This is the upper, visible part of the carrying handle of a pool robot. A separate grip piece closes it from below. Datum: the plane of both feet; x sideways from the middle, u up along the arch, f forward.

- Each foot continues a six-cornered ridge. Corners (x, f) on one side: (105, 24), (126, 20), (130, -10), (119, -28), (104, -29), (100, -2). The other side is mirrored.
- 4.2 x 16 mm thread-forming screws come up through 3.5 mm thick seats at x = ±114, f = 7 and -10. The seats close the feet, but for a slot 4.6 mm wide round each screw. The arch leans 38° forward, so the front edge of each foot is its lowest.
- At the crown the grip piece meets it at about u = 61, f = 15 in front, and near u = 50, f = -14 behind.
- Crown no higher than u = 80.
- 200 N along u at the crown, at f = 0, when the robot is lifted full of water.
- The hollow must fill and empty with water by itself.
- Sun and chlorine. 30,000 a year.

The handle lives in the sun, so I mould it in ASA. A solid arch would sink and cool slowly; a channel with 2.6 mm walls, open toward the grip, draws straight off its core along u. Its flat faces carry on the ridges' edges from foot to crown at u = 71, and its two long edges are where the grip is welded in, so the front seam falls on a corner and the rear one close beside it.

The four screws share 200 N. The pull lies at f = 0, nearer the front pair, so these take 59 N each and the rear ones 41 N. Their bosses, 8.4 mm across at the foot, run up inside the legs parallel to the draw, so they need no slides. A 16 mm screw less the 3.5 mm seat leaves 12.5 mm in the plastic.

Four 1.4 mm ribs at x = ±18 and ±54 stiffen the channel under the crown, where the hand pulls. A 3 mm hole in the crown lets the air past. With plain feet the hollow would neither fill nor empty freely: the seats close them, and a 4.2 mm screw leaves only 0.2 mm on either side in its 4.6 mm slot. So each foot has a notch 6 mm wide and 3 mm high in the lower end of its front wall, at x = ±111, where the water gathers. The notch is open at the foot, so it needs no slide.

The part in build123d (millimetres):

```python
"""Handle front. A flat-faced channel, open toward the grip, with four ribs and two screw bosses in each foot. It floods and drains by a notch in each foot, and vents at the crown. Here y is the brief's u, and z its f."""

import math
from functools import cache
from build123d import *

DRAFT = 0.6
WALL = 2.6
HANDLE_VENT = 3
FOOT_NOTCH = (111, 6, 3)  # x of its middle, width and height
HANDLE = [
    [(105, 0, 24), (126, 0, 20), (130, 0, -10), (119, 0, -28), (104, 0, -29), (100, 0, -2)],
    [(102, 16, 20), (118, 18, 15), (123, 19, -9), (112, 17, -23), (101, 15, -24), (97, 14, -1)],
    [(95, 39, 17), (106, 46, 11), (108, 47, -6), (101, 41, -17), (92, 34, -18), (89, 33, 0)],
    [(79, 57, 16), (85, 67, 10), (85, 66, -4), (80, 57, -13), (74, 46, -15), (73, 46, 2)],
    [(43, 60, 15), (44, 70, 9), (44, 70, -5), (43, 61, -12), (42, 49, -14), (42, 49, 2)],
    [(0, 61, 15), (0, 71, 9), (0, 71, -5), (0, 62, -12), (0, 50, -14), (0, 50, 2)],
]
FOOT_SCREWS, HANDLE_RIBS = [(s * 114, forward) for s in (1, -1) for forward in (7, -10)], (-54, -18, 18, 54)
BIG = (3.2, 4.6, 8.4)
CUT = Mode.SUBTRACT
FRONT = Plane.XZ


def tan(degrees):
    return math.tan(math.radians(degrees))


def rect(u0, u1, v0, v1, radius=0):
    return [(u0, v0, radius), (u1, v0, radius), (u1, v1, radius), (u0, v1, radius)]


def outline(corners, inset=0):
    """A closed line through corners (u, v) or (u, v, radius), drawn in by inset."""
    points = [Vector(c[0], c[1]) for c in corners]
    hand = math.copysign(1, sum(a.cross(b).Z for a, b in zip(points, points[1:] + points[:1])))
    turns = []
    for k, point in enumerate(points):
        come, go = (point - points[k - 1]).normalized(), (points[(k + 1) % len(points)] - point).normalized()
        angle = math.atan2(come.cross(go).Z, come.dot(go))
        tip = point + Vector(-come.Y - go.Y, come.X + go.X) * (hand * inset / (1 + come.dot(go)))
        radius = sum(corners[k][2:]) and max(corners[k][2] - inset * hand * math.copysign(1, angle), 0.3)
        reach = radius * math.tan(abs(angle) / 2)
        turns.append([tip - come * reach, tip + (go - come).normalized() * (radius / math.cos(angle / 2) - radius), tip + go * reach] if radius else [tip])
    edges = []
    for turn, following in zip(turns, turns[1:] + turns[:1]):
        edges += [Edge.make_three_point_arc(*turn)] if len(turn) == 3 else []
        edges.append(Edge.make_line(turn[-1], following[0]))
    return Wire(edges)


def prism(corners, start, end, plane=Plane.XY, inset=0, draft=0):
    """An outline extruded from start to end along the plane's normal; with draft it narrows toward end."""
    first = outline(corners, inset).moved(plane.offset(start).location)
    if not draft:
        return Solid.extrude(Face(first), plane.z_dir * (end - start))
    return Solid.make_loft([first, outline(corners, inset + abs(end - start) * tan(draft)).moved(plane.offset(end).location)], ruled=True)


def rod(at, start, end, d, plane=Plane.XY, draft=0):
    """A round of diameter d at start; with draft it narrows toward end."""
    base = Plane(plane.from_local_coords((*at, start)), x_dir=plane.x_dir, z_dir=plane.z_dir * math.copysign(1, end - start))
    length = abs(end - start)
    return Solid.make_cone(d / 2, d / 2 - length * tan(draft), length, base) if draft else Solid.make_cylinder(d / 2, length, base)


def pilot(at, mouth, end, screw, plane=Plane.XY):
    """The cored hole for a thread-forming screw, with its lead-in."""
    return rod(at, mouth, end, screw[0] + 0.15, plane, DRAFT).fuse(rod(at, mouth, mouth + math.copysign(0.6, end - mouth), screw[0] + 1, plane, 45))


def blend(points, steps, closed):
    """Points along the cubic B-spline of these control points."""
    row = [points[-1], *points, *points[:2]] if closed else [points[0] * 2 - points[1], *points, points[-1] * 2 - points[-2]]
    curve = [(a * (1 - t) ** 3 + b * (3 * t**3 - 6 * t * t + 4) + c * (3 * t * (1 + t - t * t) + 1) + d * t**3) / 6
             for a, b, c, d in zip(row, row[1:], row[2:], row[3:]) for t in (k / steps for k in range(steps))]
    return curve if closed else curve + points[-1:]


def patched(body):
    """The same body; each free-form face of one span is parted into cubic patches, which are quicker to trim."""
    for surface in (face.geom_adaptor() for face in body.faces().filter_by(GeomType.BSPLINE)):
        surface.IncreaseDegree(max(surface.UDegree(), 3), max(surface.VDegree(), 3))
        if surface.NbUKnots() == 2:
            surface.InsertUKnot((surface.UKnot(1) + surface.UKnot(2)) / 2, 1, 0)
        if surface.NbVKnots() == 2:
            surface.InsertVKnot((surface.VKnot(1) + surface.VKnot(2)) / 2, 1, 0)
    return body


def mitre(a, b):
    """The shift that moves two faces with these normals out by 1."""
    return (a + b) / (1 + a.dot(b))


def facet_rings(rings, inset):
    """Sections of a body whose faces are flat across and flow lengthwise over rings of corners, drawn in by inset. Both ends stay in their planes."""
    grid = list(zip(*(blend([Vector(p) for p in column], 2, False) for column in zip(*rings))))
    rows, last, count = [], len(grid) - 1, len(grid[0])
    for i, row in enumerate(grid):
        runs = [(b - a).normalized() for a, b in zip(grid[max(i - 1, 0)], grid[min(i + 1, last)])]
        shifts = [mitre((row[j] - row[j - 1]).cross(run).normalized(), (row[(j + 1) % count] - row[j]).cross(run).normalized()) for j, run in enumerate(runs)]
        if i in (0, last):
            square = (row[2] - row[0]).cross(row[4] - row[0]).normalized()
            shifts = [s - run * (s.dot(square) / run.dot(square)) for s, run in zip(shifts, runs)]
        rows.append([p - s * inset for p, s in zip(row, shifts)])
    return rows


def faceted(rows):
    return patched(Solid.make_loft([Wire.make_polygon(row) for row in rows]))


@cache
def arch_rings(inset=0):
    """The handle's sections from the left foot to the right one."""
    return facet_rings(HANDLE + [[(-x, up, forward) for x, up, forward in ring] for ring in HANDLE[-2::-1]], inset)


def handle_walls():
    """Outer and inner corners of the channel and of the grip, section by section. In front the two meet in a mitre; behind, the grip butts on the channel's wall."""
    channel, grip = [], []
    for outer, inner in zip(arch_rings(), arch_rings(WALL)):
        corner, way = inner[4] - outer[4], (outer[5] - outer[4]).normalized()
        butt = outer[4] + way * corner.dot(corner) / (2 * corner.dot(way))
        channel.append(([*outer[:5], butt], inner[:5]))
        grip.append(([butt, outer[5], outer[0]], [inner[4], inner[5], inner[0]]))
    return channel, grip


def handle_wall(rows):
    return faceted([outer + inner[::-1] for outer, inner in rows])


def handle_vent():
    crown = HANDLE[-1][1][1]
    return rod((0, -3), -crown - 1, WALL + 1 - crown, HANDLE_VENT, FRONT)


def foot_notches():
    """They open the lower end of each foot's front wall, where the water gathers, and draw with the core."""
    middle, width, height = FOOT_NOTCH
    return [prism(rect(s * middle - width / 2, s * middle + width / 2, 14, 30), 1, -height, FRONT, draft=DRAFT) for s in (1, -1)]


room, crown = faceted(arch_rings(WALL / 2)), HANDLE[-1][1][1]
with BuildPart() as handle:
    add(handle_wall(handle_walls()[0]))
    add([rod(at, 0, -crown, BIG[2], FRONT, -DRAFT).cut(pilot(at, 0, -crown, BIG, FRONT)) & room for at in FOOT_SCREWS])
    add([prism(rect(x - 0.7, x + 0.7, -30, 30), 10 - crown, -crown, FRONT, draft=-DRAFT) & room for x in HANDLE_RIBS])
    add([handle_vent(), *foot_notches()], mode=CUT)

result = handle.part
```
